- Job: sense overload in a 40 A breaker pole by the heat of its own current, and pull a latch plate towards the load end. It should act at about 50 A.
- Datum: case front x 0, load end y 0, pole's middle z 0.
- Root: brazed on a copper strap 6.6 mm wide, top face y 31.6, x 4.5 to 10.
- Latch plate: rocks about (10.2, 36.8); upper face y 37.55. It ends at x 46 in a tongue 2.5 mm wide and 2.4 mm long. It must drop 0.8 mm at x 35.
- A magnet yoke is welded underneath at x 30; its back ends at x 36.9. Its flux must not hold the latch plate to this part.
- Braid: three 2 mm ropes arrive on the −z side, at x 44.4, z −8.2. The case wall is at z −10.6.
- Short circuits to 10 kA. Yearly need 600,000.

The pull needed is small but must come from current alone, so the strip itself is the heater. It is 7 × 0.8 mm, a 5.6 mm² section; at an estimated 0.95 mΩ it makes 1.5 W at 40 A.

Its end turns up and back over the latch plate as a hook. For 0.8 mm at x 35 the hook, near x 45, must travel 0.8 × 34.8 / 24.8 = 1.1 mm. A 2.8 mm slot forks it, and the plate's 2.5 mm tongue is guided there.

The high-expansion layer lies inside the hook. That bends the hot strip towards the load end. This layer is also non-magnetic, so the magnet's flux does not hold the plate to the hook.

A side flag takes the braid, clear of the yoke's back. It is 7 mm wide like the strip, with a 3 mm radius at its root, so that fault current meets no narrow place.

It is blanked along the clad strip, bent, and nickel plated before yoke, strap and braid are joined to it, as the ropes would soak up the plating bath.

CAD program (CadQuery, mm):

```python
"""Bimetal. Here y 0 is the strip's underside, which lies at y 31.6 from the load end; x and z are as in the case."""

import cadquery as cq

ARMATURE_AT = (10.2, 36.8)
ARMATURE_T = 1.5
BIMETAL_Y, BIMETAL_T, BIMETAL_W, BIMETAL_ENDS = 31.6, 0.8, 7, (4.5, 47.8)
HOOK_L, FORK_X, FORK_W = 4.4, 45.2, 2.8
FLAG_X = (39, 46)
FLAG_Z = -9.5
FLAG_R = 3
FLAG_CORNER_R = 0.6

HOOK_Y = ARMATURE_AT[1] + ARMATURE_T / 2 + BIMETAL_T / 2 - BIMETAL_Y
HOOK_END = BIMETAL_ENDS[1] - HOOK_L
BACK_X = BIMETAL_ENDS[1] + BIMETAL_T / 2
TOP_Y = HOOK_Y + BIMETAL_T / 2
BEND_R = 2 * BIMETAL_T  # outside radius; the inside radius is BIMETAL_T

# a copper-clad grade of about 0.95 milliohms, heated by the pole's current; the braid is welded across the flag
# its forked end hooks over the armature with the non-magnetic high-expansion layer, so that no flux holds the latch in
strip = (
    cq.Workplane("XY")
    .moveTo(BIMETAL_ENDS[0], 0)
    .lineTo(BACK_X - BEND_R, 0)
    .tangentArcPoint((BEND_R, BEND_R))
    .lineTo(BACK_X, TOP_Y - BEND_R)
    .tangentArcPoint((-BEND_R, BEND_R))
    .lineTo(HOOK_END, TOP_Y)
    .lineTo(HOOK_END, TOP_Y - BIMETAL_T)
    .lineTo(BACK_X - BEND_R, TOP_Y - BIMETAL_T)
    .tangentArcPoint((BIMETAL_T, -BIMETAL_T))
    .lineTo(BACK_X - BIMETAL_T, BEND_R)
    .tangentArcPoint((-BIMETAL_T, -BIMETAL_T))
    .lineTo(BIMETAL_ENDS[0], BIMETAL_T)
    .close()
    .extrude(BIMETAL_W / 2, both=True)
)

flag = (
    cq.Workplane("XZ")
    .moveTo(FLAG_X[0] - FLAG_R, 0)
    .lineTo(FLAG_X[0] - FLAG_R, -BIMETAL_W / 2)
    .radiusArc((FLAG_X[0], -BIMETAL_W / 2 - FLAG_R), FLAG_R)
    .lineTo(FLAG_X[0], FLAG_Z + FLAG_CORNER_R)
    .tangentArcPoint((FLAG_CORNER_R, -FLAG_CORNER_R))
    .lineTo(FLAG_X[1] - FLAG_CORNER_R, FLAG_Z)
    .tangentArcPoint((FLAG_CORNER_R, FLAG_CORNER_R))
    .lineTo(FLAG_X[1], 0)
    .close()
    .extrude(-BIMETAL_T)
)

fork = (
    cq.Workplane("XY", origin=(FORK_X, 0, 0))
    .box(BIMETAL_ENDS[1] + 1 - FORK_X, BIMETAL_T, FORK_W, centered=(False, False, True))
    .edges("|Y and <X")
    .fillet(0.5)
)
hook_gap = cq.Workplane("XY", origin=(BIMETAL_ENDS[1], BIMETAL_T + HOOK_Y, 0)).box(3 * HOOK_L, 2 * HOOK_Y, FORK_W)

result = strip.union(flag).cut(fork).cut(hook_gap)
```
